- Holds the rubber buffer that ends a lift's upward travel.
- Datum: the centre of its seat on the underside of a header plate 12 thick.
- The header plate has two 6.6 holes, 11 to each side of the datum.
- The buffer is 25 across and 25 high, with an M6 stud 10 long. Its free face must hang 146 below the datum, on the centre line.
- Load: 3,000 N upward, from 15 J taken up in 10 mm.
- Room: as the lift arrives, a belt clamp passes 22 to one side, and the lift's back plate passes 15 ahead.
- Dry indoor hall.
- 300 a year.

The buffer's face must hang 146 down and the buffer is 25 high, so the bar is 121 long. It is a plain compression piece, sawn from 40 by 25 flat bar in aluminium 6061-T6. No outside face needs machining.

The load is small for this section: 3,000 N over 943 mm², net of the two upper threads, is 3.2 MPa. The screws set the width. Two M6 threads, 22 apart, stop the bar from turning and leave 6 of metal outside each thread. At 40 wide it stays 2 from the belt clamp, and at 25 deep it stays 2.5 from the back plate.

The lower end has one central M6 thread for the buffer. All three threads are 18 deep, so one tap setting does both ends.

CAD program (OpenSCAD, mm):

```openscad
// Stop bar. It hangs from z = 0.

$fn = 96;

PITCH = 1;      // M6
TAP_DRILL = 5;  // M6
PILLAR_TAP = [6, 18];
STOP_BAR = [40, 25, 121];
STOP_BAR_SCREWS = 11;
eps = 0.01;

wide = STOP_BAR[0];
deep = STOP_BAR[1];
long = STOP_BAR[2];

// Blind thread down from the origin, with the tap drill two pitches deeper.
module tap(d, deep) {
    core = TAP_DRILL / 2;
    floor_depth = deep + 2 * PITCH;
    tip = floor_depth + core / tan(59);
    rotate_extrude()
        polygon([
            [0, eps],
            [0, -tip],
            [core, -floor_depth],
            [core, -deep],
            [d / 2, -deep],
            [d / 2, eps]
        ]);
}

difference() {
    translate([-wide / 2, -deep / 2, -long])
        cube([wide, deep, long]);

    for (x = [-STOP_BAR_SCREWS, STOP_BAR_SCREWS])
        translate([x, 0, 0])
            tap(PILLAR_TAP[0], PILLAR_TAP[1]);

    translate([0, 0, -long])
        rotate([180, 0, 0])
            tap(PILLAR_TAP[0], PILLAR_TAP[1]);
}
```
